- Purpose: hold a finger guard upright on a clamp block, round a warm vacuum chamber.
- Datum: the chamber's axis, with x upward. The block's face is 76 mm square.
- The guard is an aluminium tube, 65 mm outside with a 1 mm wall, and stays joined to this part for good. Its end rests on the block.
- The block has four M3 threads at x = ±32.5, y = ±17. The screws are 5 mm long with 5.6 mm heads, and their threads are 4.6 mm deep. The block is split between y = +17 and y = -17, so the spacing may shift a few tenths.
- Guard and foot slide on together along the axis. On the way they pass an upright neck, 19 mm across at y = 0, and go under a clamp whose lowest edge is at x = 37.7.
- Room air, up to about 70 °C.
- One per head, 300 heads a year.

This is a flat plate, so laser cutting from 1.2 mm 5052 does it without tooling, and the alloy welds to the guard. With 1.2 mm under the head, the 5 mm screws enter the block by 3.8 mm and don't bottom.

The outline is 73 mm square rather than the block's 76. Its top edge at x = 36.5 passes 1.2 mm under the clamp; at 38 it would hit.

A 65.1 mm bore takes the guard, which stands right through to the block. The weld can then be made from the block's side, clear of the screw heads, and dressed flush. Away from the screw holes, the narrowest band beside the bore is just under 4 mm.

A slot 22 mm wide opens the upper side, so the plate passes the 19 mm neck with 1.5 mm on each side. The screw holes are 3.8 mm, to absorb the shift at the block's split.

The model, in CadQuery:

```python
"""Guard foot. The guard stands in its bore and is welded from the block's side, away from the screw heads."""

import cadquery as cq

M3_LOOSE = 3.8
GUARD_SCREW = (17, 32.5)
WELD_PLAY = 0.1
GUARD_D = 65
SLOT_W = 22
SHEET = 1.2
FOOT, FOOT_R = 73, 2


def both(a, b):
    """Four places, mirrored about both axes."""
    return [(i * a, j * b) for i in (1, -1) for j in (1, -1)]


slot = cq.Workplane("XY").box(FOOT, SLOT_W, SHEET, centered=(False, True, False))

foot = (
    cq.Workplane("XY")
    .box(FOOT, FOOT, SHEET, centered=(True, True, False))
    .edges("|Z")
    .fillet(FOOT_R)
    .faces(">Z")
    .workplane(origin=(0, 0, 0))
    .hole(GUARD_D + WELD_PLAY)
    .pushPoints(both(*GUARD_SCREW[::-1]))
    .hole(M3_LOOSE)
    .cut(slot)
)

result = foot
```
